A power cable rises into a switchgear cell past the flat front of a low cross rail. Something has to press it against that rail, so that 100 N of its weight stays off the terminals.

The cable may be 40 to 65 mm thick. Two M8 x 60 bolts stick out of the rail level with each other, 124 mm apart, one each side of the cable. They screw into nuts whose heads stand 1.5 mm proud of the rail. With full thread, the part can sit up to 44 mm off the rail. The fitter works from the front with one spanner, and must not need another part for another cable. Don't cut the sheath.

Indoor, unheated; 600 a year.

One shape has to suit every cable, so the strap is bowed and slides on its bolts. The crown's inner face lies 33 mm ahead of its ends. Slack, that leaves 44 + 33 = 77 mm to the rail, and the sloping sides admit a cable of nearly 75 mm. Screwed home on the nut heads it leaves 34.5 mm, so a 40 mm cable is gripped too.

It is lasered from 3 mm galvanised sheet, 24 wide and 150 long, folded four times and tumbled, which takes the edges off for the sheath. The crown is 32 wide between its folds. Holes of 9 mm let it slide.

The section has 24 x 3² / 6 = 36 mm³. With a 62 mm lever and a yield of 140 N/mm², it begins to bend round the cable at about 80 N a bolt. More torque then adds little grip, so the hold on 100 N needs a test.

The model, in FreeCAD:

```python
"""Cable strap."""

import math

import FreeCAD as App
import Part
from FreeCAD import Vector

T = 2
M8_HOLE = 9
SIDES = (-1, 1)
BACK = Vector(0, 1, 0)
UP = Vector(0, 0, 1)
STRAP_L, STRAP_W, STRAP_BOW, STRAP_MOUTH, STRAP_CROWN, STRAP_BOLT_X = 150, 24, 36, 92, 32, 62
STRAP_T = 3


def rounded(points, radii):
    """Face of a polygon with a radius at each corner, 0 for a sharp one."""
    corners = []
    for i, (p, radius) in enumerate(zip(points, radii)):
        if radius == 0:
            corners.append([p])
            continue
        u = (points[i - 1] - p).normalize()
        v = (points[(i + 1) % len(points)] - p).normalize()
        half_angle = u.getAngle(v) / 2
        setback = radius / math.tan(half_angle)
        middle = (u + v).normalize() * (radius / math.sin(half_angle) - radius)
        corners.append([p + u * setback, p + middle, p + v * setback])

    edges = []
    for i, corner in enumerate(corners):
        edges.append(Part.LineSegment(corners[i - 1][-1], corner[0]).toShape())
        if len(corner) == 3:
            edges.append(Part.Arc(*corner).toShape())
    return Part.Face(Part.Wire(edges))


def folded(path, t, r):
    """Section of a folded sheet, t thick with inside radius r: the metal lies left of the path."""
    near = [Vector(x, y, 0) for x, y in path]
    lefts = [UP.cross(b - a).normalize() for a, b in zip(near, near[1:])]
    turns = list(zip(lefts[:1] + lefts, lefts + lefts[-1:]))
    far = [p + (a + b) * (t / (1 + a.dot(b))) for p, (a, b) in zip(near, turns)]
    radii = [r + t if a.cross(b).z > 0 else r for a, b in turns[1:-1]]
    far_radii = [2 * r + t - other for other in radii]
    return rounded(near + far[::-1], [0] + radii + [0, 0] + far_radii[::-1] + [0])


def holes(shape, d, axis, points):
    """Round holes through the one wall that each point lies on."""
    depth = 4 * T
    return shape.cut([Part.makeCylinder(d / 2, depth, p - axis * (depth / 2), axis) for p in points])


half = [(STRAP_CROWN / 2, -STRAP_BOW), (STRAP_MOUTH / 2, -STRAP_T), (STRAP_L / 2, -STRAP_T)]
section = folded([(-x, y) for x, y in half[::-1]] + half, t=STRAP_T, r=STRAP_T)
strap = section.translated(UP * (-STRAP_W / 2)).extrude(UP * STRAP_W)
ends = [
    e for e in strap.Edges
    if e.BoundBox.YLength > STRAP_T / 2
    and abs(abs(e.CenterOfMass.x) - STRAP_L / 2) < 0.01
    and abs(abs(e.CenterOfMass.z) - STRAP_W / 2) < 0.01
]
strap = strap.makeFillet(5, ends)
strap = holes(strap, M8_HOLE, BACK, [Vector(s * STRAP_BOLT_X, 0, 0) for s in SIDES])

result = strap
Part.show(result)
```
